- Job: carries one side of a robot cleaner's top lid, which is swung up by hand and should stand open at about 95 degrees.
- Datum: the swing axis, horizontal; distances run rearward and up from it.
- Shell: a slot 12.8 mm wide for the hinge. On both sides of it are seats 4.24 mm wide, open at the top, whose outer ends are 20 mm apart.
- Lid: three bosses at 24, 30 and 36 mm rearward, with ends facing down 1.5 mm below the axis, cored for 2.2 mm screws.
- Fixed panel: its rear edge stands 14.6 mm rearward, from 2.9 to 5.5 mm up. The hinge must pass it, and may stop on it. Ribs under the panel keep the pins in their seats: they end 2.15 mm above the axis and stand 7.2 to 9.2 mm to each side of the slot's middle.
- Free depth below the axis: 24 mm.
- Load: 10 N against the open lid's edge, 232 mm from the axis, shared by two hinges.
- Indoor dust, no grease. 400,000 a year.

The lid has to swing round a fixed edge that lies between the axis and its own screws. A straight arm would hit that edge, so the hinge is a swan neck: a stem goes 18 mm down, then an arc runs round the axis to the foot. The arc's inner radius is 16.7 mm and the panel's top corner is 15.6 mm from the axis, so about 1 mm stays free through the whole swing.

At 95 degrees the stem's rear face lands on the panel's lower edge, which makes the stop without another piece.

Injection-moulded acetal runs dry in the seats, so the 4 mm pins are part of the hinge; they measure 19.2 mm over their ends. The neck is 4 mm thick and 12 mm wide. At the stop it bends at 5 N × 230 mm / 32 mm³ = 36 MPa, which acetal stands for a short time. The mould parts in the middle of the width, and one slide forms the three 2.4 mm screw holes.

The part in build123d (millimetres):

```python
"""Lid hinge."""

from functools import cache
from build123d import *

DRAFT = 0.6  # degrees
SMALL_CLEAR = 2.4
LEDGE_Z = (73, 75)
HINGE_AT = (-68, 76.5)
HINGE_W = 12
HINGE_T = 3
HINGE_PIN_D = 4
HINGE_SCREW_Y, HINGE_NECK, HINGE_FOOT = (-44, -38, -32), (16.7, 20.7), 4.9


def rect(x0, x1, y0, y1, r=0):
    with BuildSketch() as sketch:
        with Locations(((x0 + x1) / 2, (y0 + y1) / 2)):
            RectangleRounded(abs(x1 - x0), abs(y1 - y0), r) if r else Rectangle(abs(x1 - x0), abs(y1 - y0))
    return sketch.sketch


def discs(points, d):
    with BuildSketch() as sketch:
        with Locations(*[tuple(p) for p in points]):
            Circle(d / 2)
    return sketch.sketch


def disc(d, x=0, y=0):
    return discs([(x, y)], d)


def ring(outer_d, inner_d, x=0, y=0):
    return disc(outer_d, x, y) - disc(inner_d, x, y)


def outline(*points):
    area = sum(a[0] * b[1] - a[1] * b[0] for a, b in zip(points, points[1:] + points[:1]))
    with BuildSketch() as sketch:
        Polygon(*(points if area > 0 else points[::-1]), align=None)
    return sketch.sketch


def prism(sketch, z0, z1, angle=DRAFT, on=Plane.XY):
    """The sketch, true to size at z0 and drawn in by the draft angle toward z1."""
    way = 1 if z1 > z0 else -1
    with BuildPart() as body:
        extrude(Pos(0, 0, z0) * sketch, abs(z1 - z0), dir=(0, 0, way))
    solids = body.solids()
    if angle:
        neutral = Plane((0, 0, z0), z_dir=(0, 0, way))
        solids = [s.draft([f for f in s.faces() if abs(f.normal_at().Z) < 0.01], neutral, angle) for s in solids]
    return Part() + [s.moved(on.location) for s in solids]


def pad(sketch, z0, z1, angle=DRAFT, on=Plane.XY):
    add(prism(sketch, z0, z1, angle, on))


def pocket(sketch, z0, z1, angle=DRAFT, on=Plane.XY):
    add(prism(sketch, z0, z1, angle, on), mode=Mode.SUBTRACT)


def turned(*points, arc=360, start=0):
    """A profile of (radius, z) revolved about z."""
    with BuildPart() as body:
        revolve(Plane.XZ.rotated((0, 0, start)) * outline(*points), Axis.Z, arc)
    return body.part


@cache
def make_lid_hinge():
    """Swan neck round the hinge axis (z); x points to the rear and y up."""
    top = LEDGE_Z[1] - HINGE_AT[1]
    holes, (inner, outer) = [y - HINGE_AT[0] for y in HINGE_SCREW_Y], HINGE_NECK
    with BuildPart() as hinge:
        neck = (ring(2 * outer, 2 * inner) & rect(-HINGE_T, 30, -30, top)) + rect(-HINGE_T, HINGE_T / 2, -18, -1) + disc(2 * HINGE_T - 0.4) + rect(18, holes[-1] + 3.2, top - HINGE_FOOT, top)
        pad(neck, 0, HINGE_W / 2)
        pad(neck, 0, -HINGE_W / 2)
        r, end = HINGE_PIN_D / 2, HINGE_W / 2 + 3.6
        add(turned((0, -end), (r - 0.4, -end), (r, 0.4 - end), (r, end - 0.4), (r - 0.4, end), (0, end)))
        pocket(discs([(x, 0) for x in holes], SMALL_CLEAR), -top - 1, HINGE_FOOT - top, 0, Plane.XZ)
    return hinge.part


result = make_lid_hinge()
```
